- Lid of a box that holds a 19 kV terminal and stray 915 MHz microwaves. One person takes it off by hand for service.
- Datum: the centre of the box, z from its floor.
- The box is 584 × 754 mm outside. Its rim is at z = 216, with a lip 24 mm wide turned inward.
- A conductive gasket on the lip is to be squeezed to 2 mm.
- M5 threads in the lip: x = ±278 at y = -350 to 350 in steps of 140; y = ±363 at x = -140, 0 and 140.
- Two inductive switches inside reach up to z = 215. They sense any metal within 8 mm, and must open before a hand can get in.
- An earth lead needs an M5 stud at x = -130, y = -210.
- Spray from above. Five a year.

The hood is a shallow pan, 590 × 760 mm, with all four edges folded down 20 mm. The rim overlaps the box by 16 mm, so the hood can't be slid aside and must be lifted. Its underside rests 3 mm above the switches. By the time the rim is free they have lost it, because they sense only 8 mm. The rim also sheds spray past the gasket.

In 2 mm aluminium it weighs 2.7 kg; steel would be nearly 8 kg. The switches see aluminium as well as steel.

Eighteen 5.5 mm holes match the lip. Along each side the screws are 140 mm apart, less than half the 328 mm wave. One 5 mm hole takes the press-in earth stud. Laser cutting and four folds make the part.

The model, in CadQuery:

```python
"""Top box hood. Here z = 0 is its outer face, 220 above the box's floor."""

import cadquery as cq

M5 = 5
CLEAR = {M5: 5.5}


def grid(xs, ys):
    return [(x, y) for x in xs for y in ys]


def row(first, step, count):
    return [first + step * k for k in range(count)]


PORTAL_Y = 210
CAGE_XS = (555, 1105)
CAGE_Y = 510
CAGE_MID = (CAGE_Y - PORTAL_Y) / 2
TOP_BOX = (590, 760, 220)
TOP_BOX_T = 2
HOOD_RIM = 20
TOP_BOX_X = sum(CAGE_XS) / 2
HOOD_END_SCREWS = grid((-278, 278), row(-350, 140, 6))
HOOD_SIDE_SCREWS = grid(row(-140, 140, 3), (-363, 363))
HOOD_SCREWS = HOOD_END_SCREWS + HOOD_SIDE_SCREWS
HOOD_EARTH = (700, -60)


def fold(plane, x, rim, t, reach):
    """Sheet of thickness t with its edges at -x and x folded down, with inside radius t, reaching that far to both sides of the plane."""
    return (
        cq.Workplane(plane)
        .moveTo(x, -rim)
        .lineTo(x, -2 * t)
        .tangentArcPoint((-2 * t, 2 * t))
        .lineTo(-x + 2 * t, 0)
        .tangentArcPoint((-2 * t, -2 * t))
        .lineTo(-x, -rim)
        .lineTo(-x + t, -rim)
        .lineTo(-x + t, -2 * t)
        .tangentArcPoint((t, t))
        .lineTo(x - 2 * t, -t)
        .tangentArcPoint((t, -t))
        .lineTo(x - t, -rim)
        .close()
        .extrude(reach, both=True)
    )


def in_top_box(spots):
    return [(x - TOP_BOX_X, y - CAGE_MID) for x, y in spots]


def pan(x, y, rim, t):
    """A sheet with its outer face at z = 0 and all four edges folded down."""
    return fold("XZ", x, rim, t, y - 2 * t).union(fold("YZ", y, rim, t, x - 2 * t))


x, y = TOP_BOX[0] / 2, TOP_BOX[1] / 2
hood = (
    pan(x, y, HOOD_RIM, TOP_BOX_T)
    .copyWorkplane(cq.Workplane("XY"))
    .pushPoints(HOOD_SCREWS)
    .hole(CLEAR[M5])
    .pushPoints(in_top_box([HOOD_EARTH]))
    .hole(M5)
)

result = hood
```
